Below the oil room of a robot's elbow gearbox is a dry pocket with the heads of eight mounting screws. It is open to the front and needs closing against dust and oil mist; a fitter opens it only when the gearbox comes off.

Datum: the housing's centreline, at the lower edge of the plate that closes the oil room above. The pocket is 236 mm wide and runs from 2 to 158 mm below the datum. The housing's face round it is flat, 279 mm wide and 180 mm down. It has four M5 threads, 129 mm to each side, at 18 and 148 mm below the datum.

Nothing rests on the part and no pressure acts on it. It rides on a moving arm, so keep it light. Yearly need: 200.

With no load and no pressure, a flat sheet is enough. It is laser cut from 2 mm 5052 aluminium and painted; there is nothing to bend.

The outline is 278 × 175 mm with 6 mm corners. It starts 1 mm below the plate above, so the two never touch, and that still covers the pocket's upper edge by 1 mm. At the sides and below it overlaps by 18 to 21 mm, where a bead of liquid gasket can lie. The upper edge is the narrow place and needs care with the bead. The pocket's edge is as cast and can lie 1 mm off, which uses up the whole overlap, so a bead under the lid does not surely close it. So once the lid is screwed down, the 1 mm gap between it and the plate above is filled with liquid gasket too, over the lid's full width. Even with the pocket's edge 1 mm too high, the housing's face still lies behind this gap. The beads at the sides run up to the lid's upper edge and join the filling. A fitter who takes the lid off cuts the filling first, and renews it afterwards.

Four 5.5 mm holes match the M5 threads. They sit 10 mm in from the sides.

The part in build123d (millimetres):

```python
"""Gearbox lid. Covers the gearbox's mounting screws.

X runs across from the housing's centreline, and Y up; the brief's datum is at y = 168. The face at z = 0 lies on the housing.
Once the lid is screwed down, the gap of 1 between its upper edge and the datum is filled with liquid gasket, which is not drawn.
"""

from typing import NamedTuple
from build123d import *

PITCH = {3: 0.5, 4: 0.7, 5: 0.8, 6: 1, 8: 1.25, 10: 1.5, 12: 1.75, 16: 2}
CLEARANCE = {3: 3.4, 4: 4.5, 5: 5.5, 6: 6.6, 8: 9, 10: 11, 12: 13.5, 16: 17.5}


class Screw(NamedTuple):
    """A cap screw, and the thickness that it passes before its thread begins."""
    d: int
    length: int
    grip: float

    @property
    def thread(self):
        return self.length - self.grip + 2 * PITCH[self.d]


GEARBOX_FRONT = 345
GEARBOX_HALF = 142
GEARBOX_BOTTOM = (-68, -12)
GEARBOX_WALL = 22
COVER_BOTTOM = 168
LID_SCREW = Screw(5, 12, 2)
LID_THICK = 2


def facing(way, x=0, y=0, z=0):
    """A place on a face that looks along an axis."""
    normal = [(1 if way[0] == "+" else -1) * (way[1] == axis) for axis in "XYZ"]
    return Location(Plane((x, y, z), (0, 0, 1) if way[1] == "X" else (1, 0, 0), normal))


def within(frame, spots):
    return [frame * spot for spot in spots]


RIM = GEARBOX_HALF - GEARBOX_WALL / 2 - 2
LID_HOLES = [facing("+X", GEARBOX_FRONT, way * RIM, z) for way in (-1, 1) for z in (20, 150)]


def outline(points, radius=0):
    with BuildSketch() as sketch:
        Polygon(*points, align=None)
        if radius:
            fillet(sketch.vertices(), radius)
    return sketch.sketch


def oblong(x0, x1, y0, y1, radius=0):
    return outline([(x0, y0), (x1, y0), (x1, y1), (x0, y1)], radius)


GEARBOX_FACE = Location(Plane.YZ.offset(GEARBOX_FRONT))
ON_FACE = GEARBOX_FACE.inverse()

with BuildPart() as lid:
    with BuildSketch():
        add(oblong(3 - GEARBOX_HALF, GEARBOX_HALF - 3, GEARBOX_BOTTOM[1] + 4, COVER_BOTTOM - 1, 6))
        with Locations(*(hole.position for hole in within(ON_FACE, LID_HOLES))):
            Circle(CLEARANCE[LID_SCREW.d] / 2, mode=Mode.SUBTRACT)
    extrude(amount=LID_THICK)

result = lid.part
```
